Ten a hand, 3,000 a year: two of these stand side by side, 3 mm apart, and carry each digit of a cord-driven prosthesis.

From the knuckle's axis, X to the fingertip and Y to the gripping side (mm):
- 3 mm knuckle pin at the origin; the digit turns on it.
- 2 mm link pin at (-2.55, 4.42), held tight.
- 3 mm pin at (-9, 6.2), held tight, with a 6 mm spacer. The 1 mm cord crosses at y 9.7, between the plates.
- 2.5 mm pins at (-15.31, 5.34) and (-19.56, 0.81), held tight. There each plate sits in a pocket 1.65 wide and 10.2 high that runs back at 170° and ends 21.9 from the axis, slanting to 19.7 at the gripping side.

The digit's fork leaves 1.75 beside the gap for each plate. A stop in the fork, 31° wide and reaching in to radius 4.4 at one plate and 8 at the other, must be caught at both ends of 85° of travel; open, it lies between -85° and -54°. A return spring pushes on that other plate near the axis, inside the stop. One cord may pull 361 N. Sweat and rain.

Everything here lies in one plane, and the pocket takes at most 1.65 mm. That suits 1.5 mm stainless 304 sheet, cut by laser, with the five pin holes reamed and the edges tumbled. The cord's 361 N, shared by two plates, bears on the knuckle pin with 361 / (2 × 1.5 × 3) = 40 MPa, which is low for steel.

The knuckle hole is 0.03 mm over its pin, so that the digit turns. The other four are 0.02 mm under theirs and hold them.

A relief from -85° to 31°, cut in to radius 4, lets the stop swing: its own 31° plus 85° of travel. The relief's ends catch it, and one end seats the spring.

The tail is 10 mm high and fills the pocket. Above the spacer a horn rises to y 11, past the cord at 9.7, so the cord stays between the plates. Two 5 mm holes take out weight where no pin sits.

The model, in OpenSCAD:

```openscad
// Knuckle plate.

$fn = 96;

STEEL_TIGHT = 0.02;
FREE = 0.03;
PLATE_T = 1.5;
PLATE_R = 10.3;
PLATE_DROP = 0.5;
HORN = [-10.4, 10, 1];
RELIEF_R = 4;
RELIEF_FROM = -85;
RELIEF_TO = 31;
TAIL_ANGLE = 170;
TAIL_HALF = 5;
TAIL_SHORT = 19.5;
TAIL_PINS = [[16, -2.6], [19.4, 2.6]];
TAIL_EYE = TAIL_HALF - TAIL_PINS[1][1];
PLATE_WINDOWS = [[-4, -5, 5], [-8.5, 0.8, 5]];  // lightening holes: x, y, diameter
CORD_PIN = [-9, 6.2];
CORD_PIN_D = 3;
LINK_R = 5.1;
LINK_ANGLE = 120;
KNUCKLE_PIN = 3;
TAIL_PIN = 2.5;
SMALL_PIN = 2;

function polar(r, angle) = r * [cos(angle), sin(angle)];

// A point given along and across the tail.
function on_tail(p) = polar(p[0], TAIL_ANGLE) + polar(p[1], TAIL_ANGLE + 90);

function arc(r, start, end, at = [0, 0]) =
    let (n = max(1, ceil(abs(end - start) * $fn / 360)))
    [for (i = [0:n]) at + polar(r, start + (end - start) * i / n)];

module sector(r0, r1, start, end) {
    polygon(concat(arc(r0, start, end), arc(r1, end, start)));
}

// The angle at which a belt runs from wheel a to wheel b, measured to its outer side.
function belt_out(a, b) =
    let (dx = b[0] - a[0], dy = b[1] - a[1])
    atan2(dy, dx) - acos((a[2] - b[2]) / norm([dx, dy]));

// The outline of a belt laid anticlockwise round circles [x, y, radius]; a negative radius is a hollow.
module belt(wheels) {
    n = len(wheels);
    outs = [for (i = [0:n - 1]) belt_out(wheels[i], wheels[(i + 1) % n])];
    polygon([
        for (i = [0:n - 1])
            let (
                w = wheels[i],
                start = outs[(i + n - 1) % n],
                turn = ((outs[i] - start) % 360 + 360) % 360,
                sweep = w[2] > 0 ? turn : turn - 360
            )
            each arc(w[2], start, start + sweep, [w[0], w[1]])
    ]);
}

TAIL_HOLES = [for (p = TAIL_PINS) on_tail(p)];
KNUCKLE_PLATE_HOLES = [
    [[0, 0], KNUCKLE_PIN + FREE],
    [polar(LINK_R, LINK_ANGLE), SMALL_PIN - STEEL_TIGHT],
    [CORD_PIN, CORD_PIN_D - STEEL_TIGHT],
    for (p = TAIL_HOLES) [p, TAIL_PIN - STEEL_TIGHT]
];

tail = [
    for (p = [
        [13.6, -TAIL_HALF - 0.6],
        [TAIL_SHORT - 1, 1 - TAIL_HALF],
        TAIL_PINS[1],
        [10.2, TAIL_HALF + 1.5]
    ]) on_tail(p)
];
tail_radii = [-0.6, 1, TAIL_EYE, -1.5];

module plate() {
    linear_extrude(height = PLATE_T)
        difference() {
            belt([
                [0, -PLATE_DROP, PLATE_R],
                HORN,
                for (i = [0:3]) [tail[i][0], tail[i][1], tail_radii[i]]
            ]);
            sector(RELIEF_R, PLATE_R + 2, RELIEF_FROM, RELIEF_TO);  // its ends stop the knuckle and seat the spring
            for (w = PLATE_WINDOWS)
                translate([w[0], w[1]])
                    circle(d = w[2]);
            for (h = KNUCKLE_PLATE_HOLES)
                translate(h[0])
                    circle(d = h[1]);
        }
}

plate();
```
